Behind the washing pad of a window cleaning robot, this part pulls the dirty film off the glass. It wears, so the owner pulls it out and pushes in a new one by hand.

- It sits in a straight groove across the robot. The groove's roof is 12 mm above the glass and its mouth 5.5 mm above it. It is 4.2 mm wide at the roof and 4.4 mm at the mouth.
- Seven pairs of barbs, each 10 mm long, stand 0.8 mm into the groove from both sides, between 7 and 8.6 mm above the glass.
- It should wipe at least 210 mm and stay within 230 mm.
- A suction lip runs 8.5 mm behind the groove's centre; don't touch it.
- It should press with about 5 N in all, and wipe in the direction of travel at 0.15 m/s.
- Detergent, grit and sunlight.
- 100,000 a year, plus spares.

One section does everything, so I extrude it in silicone and cut it to 216 mm. That makes spares cheap, and silicone stands detergent and sun.

The root is 4.7 mm wide in a 4.2 mm groove, so it grips by its own squeeze. A waist 2.8 mm wide and 1.8 mm high runs the whole length and snaps over the barbs wherever they stand; nothing needs lining up. The top tapers to the same 2.8 mm to start it into the groove.

Below the root a blade 1.1 mm thick thins to 0.6 mm at its edge. Free, it would reach 0.6 mm past the glass, so it always lies over and trails. It is little more than 5 mm long, so it can't fold back as far as the suction lip. The 5 N depends on the silicone's hardness and is to be tested.

The model, in CadQuery:

```python
"""Squeegee."""

import cadquery as cq

FLOOR_Z = 12
SQUEEGEE_L = 216
BLADE_T = 1.1
SQUEEGEE_ROOT, GROOVE_W, ROOT_Z, BARB_Z, BARB, BLADE_PROUD = 4.7, 4.2, 5.5, (7, 8.6), 0.8, 0.6


def squeegee_section():
    """The thin blade lies over and trails, at about 5 N on the glass."""
    root, waist, top = SQUEEGEE_ROOT / 2, GROOVE_W / 2 - BARB + 0.1, FLOOR_Z - 0.1
    half = [(0.3, -BLADE_PROUD), (BLADE_T / 2, ROOT_Z - 0.7), (BLADE_T / 2 + 0.4, ROOT_Z - 0.2), (root, ROOT_Z), (root, BARB_Z[0] - 0.1), (waist, BARB_Z[0] - 0.1),
            (waist, BARB_Z[1] + 0.1), (root, BARB_Z[1] + 0.1), (root, top - 1.5), (waist, top)]
    return half + [(-x, z) for x, z in reversed(half)]


squeegee = cq.Workplane("XZ").polyline(squeegee_section()).close().extrude(SQUEEGEE_L / 2, both=True)

result = squeegee
```
